What holds the window on an underwater lamp? The lamp's body has its back face at zero and an M24 x 1 outside thread from 13 to 18.85 mm. A toughened glass disc, 22.5 mm across and 3 mm thick, must be drawn down onto a narrow seat at 20 mm. That squeezes a 1.5 mm sealing cord under the glass to 1.15 mm. Light comes out of a 17 mm opening, and the main beam shouldn't be clipped. The part shows through a 27 mm hole in the vehicle's face. At 200 m the sea presses the glass onto its seat, so the part only has to hold the cord's squeeze and survive salt water and knocks. Each vehicle has four lamps, which makes 4,000 a year.

Since the sea seats the glass, this can be a thin threaded ring. It is turned from 6061-T6 and hard anodised against salt water.

It is 26.5 mm outside, 0.25 mm clear of the hole all round, and 10.5 mm long. A 1 mm lip in front overlaps the glass by 1.5 mm and leaves an opening of 19.5 mm, wider than the light's 17 mm, though it still cuts off the widest rays. The glass lies in a bore of 22.9 mm, the same as the thread's core, so one boring cut makes both.

The thread engages over 5 mm. Between it and the glass, a 2 mm relief lets the threading tool run out, and leaves a wall of just over 1 mm. The ring stops on the glass and not on the body, so all its travel goes into seating the window.

The model, in CadQuery:

```python
"""Lamp bezel."""

import cadquery as cq

LAMP_SEAT = 20
LAMP_BEZEL_R = 13.25
WINDOW_T = 3


def bezel_profiles(outer, thread, aperture, seat, back, lip):
    """Outside and inside of a threaded ring that draws a window onto its seat; pitch 1."""
    front, core = seat + WINDOW_T + lip, thread - 0.54
    outside = [(outer - 0.3, back), (outer, back + 0.3), (outer, front - 0.6), (outer - 0.6, front)]
    inside = [
        (aperture, front),
        (aperture, seat + WINDOW_T),
        (core, seat + WINDOW_T),
        (core, seat + 0.5),
        (thread + 0.2, seat + 0.5),
        (thread + 0.2, seat - 1.5),
        (thread, seat - 1.5),
        (thread, back),
    ]
    return outside, inside


LAMP_BEZEL = bezel_profiles(LAMP_BEZEL_R, 12, 9.75, LAMP_SEAT, 13.5, 1)  # M24 x 1
outside, inside = LAMP_BEZEL

bezel = (
    cq.Workplane("XZ")
    .polyline(outside + inside)
    .close()
    .revolve(360, (0, 0, 0), (0, 1, 0))
)

result = bezel
```
